- Guides two spring-loaded finger catches on top of an electronics module. Pinched toward each other, they free its two levers.
- Datum: the module's middle; heights above the tray's top face.
- Each catch: 14 mm wide, from 8 to 19 mm from the middle, 8.6 mm high, moving 3 mm inward. Its feet are 18.4 mm wide and 1.8 mm thick, from 8 to 18 mm. A finger ridge at 8.2 mm rises to height 11.
- The catches' noses go out at both ends to the levers, which begin 21 mm from the middle.
- One spring between the catches: 7 mm outside, 24 mm long, axis at height 3.8.
- Tray: 1 mm sheet with 2.4 mm holes at 6.7 mm either side of the middle, for 2.2 x 6.5 tapping screws from below.
- Height limit 11 mm; width limit 25 mm.
- Fingers press with up to 30 N. Flammability class V0.
- 8,000 a year.

The catches must slide but never lift out, and the tray can serve as the floor. That makes the housing a short tunnel, open below and at both ends, 22 mm wide, 40.6 mm long and 10.5 mm high.

The tunnel is 15.2 mm wide at the foot. Tracks 19 mm wide and 2.2 mm high are cut into its lower edges for the catches' feet, and the material above them holds the feet down. The tracks end 18 mm from the middle, which also keeps the spring from pushing the catches out.

In the 1.5 mm roof two openings let the fingers in. They leave a bridge 10.4 mm long, and the finger ridges meet its edges after 3 mm of travel.

Two bosses with 1.7 mm holes take the screws. They stand at the tunnel's sides, so the spring passes between them.

PC-ABS V0 is tough enough for the screws to cut their own thread. All recesses open downward or upward, so a plain two-part mould with core pins does it.

The model, in OpenSCAD:

```openscad
// Catch housing. The tray's top face, the brief's height 0, lies at z = 161 here; y runs along the module.

$fn = 96;

TOP = 172;
PINCH = 3;
TRAY_TOP = 161;
LEVER_FROM = 21;
CATCH_FROM = 8;
CATCH_TO = 19;
CATCH_W = 14;
CATCH_SCREW_X = 6.7;
eps = 0.01;

screws = [for (side = [-1, 1]) [side * CATCH_SCREW_X, 0]];

module at_z(z) {
    translate([0, 0, z]) children();
}

// Round holes, as deep on either side of the plane.
module drill(points, d, depth = 8) {
    for (p = points)
        translate(p) cylinder(d = d, h = depth, center = true);
}

// Rectangular holes, as deep on either side of the plane.
module windows(points, w, h, depth = 8) {
    for (p = points)
        translate(p) cube([w, h, depth], center = true);
}

// Rectangular ribs that grow thinner away from the plane.
module drafted(w, h, length, draft = 1) {
    inset = 2 * length * tan(draft);
    linear_extrude(height = length, scale = [(w - inset) / w, (h - inset) / h])
        square([w, h], center = true);
}

module catch_tunnel() {
    at_z(TRAY_TOP - eps)
        drafted(CATCH_W + 1.2, 2 * LEVER_FROM + 2, TOP - 2 - TRAY_TOP + eps, 3);
}

module posts() {
    length = TOP - 2 - TRAY_TOP;
    at_z(TRAY_TOP)
        for (p = screws)
            translate(p) cylinder(r1 = 2.4 - length * tan(1), r2 = 2.4, h = length + eps);
}

module housing() {
    difference() {
        union() {
            difference() {
                at_z(TRAY_TOP) drafted(22, 2 * LEVER_FROM - 1.4, TOP - 0.5 - TRAY_TOP);
                catch_tunnel();
                at_z(TOP)
                    windows([for (side = [-1, 1]) [0, side * (CATCH_FROM - PINCH + 10.2)]],
                            CATCH_W + 0.6, 20, 4 + 2 * eps);
                // the feet's tracks
                at_z(TRAY_TOP)
                    windows([for (side = [-1, 1]) [0, side * (CATCH_TO + 2.5) / 2]],
                            CATCH_W + 5, CATCH_TO - 4.5, 4.4);
            }
            posts();
        }
        at_z(TRAY_TOP) drill(screws, 1.7, 14);
    }
}

housing();
```
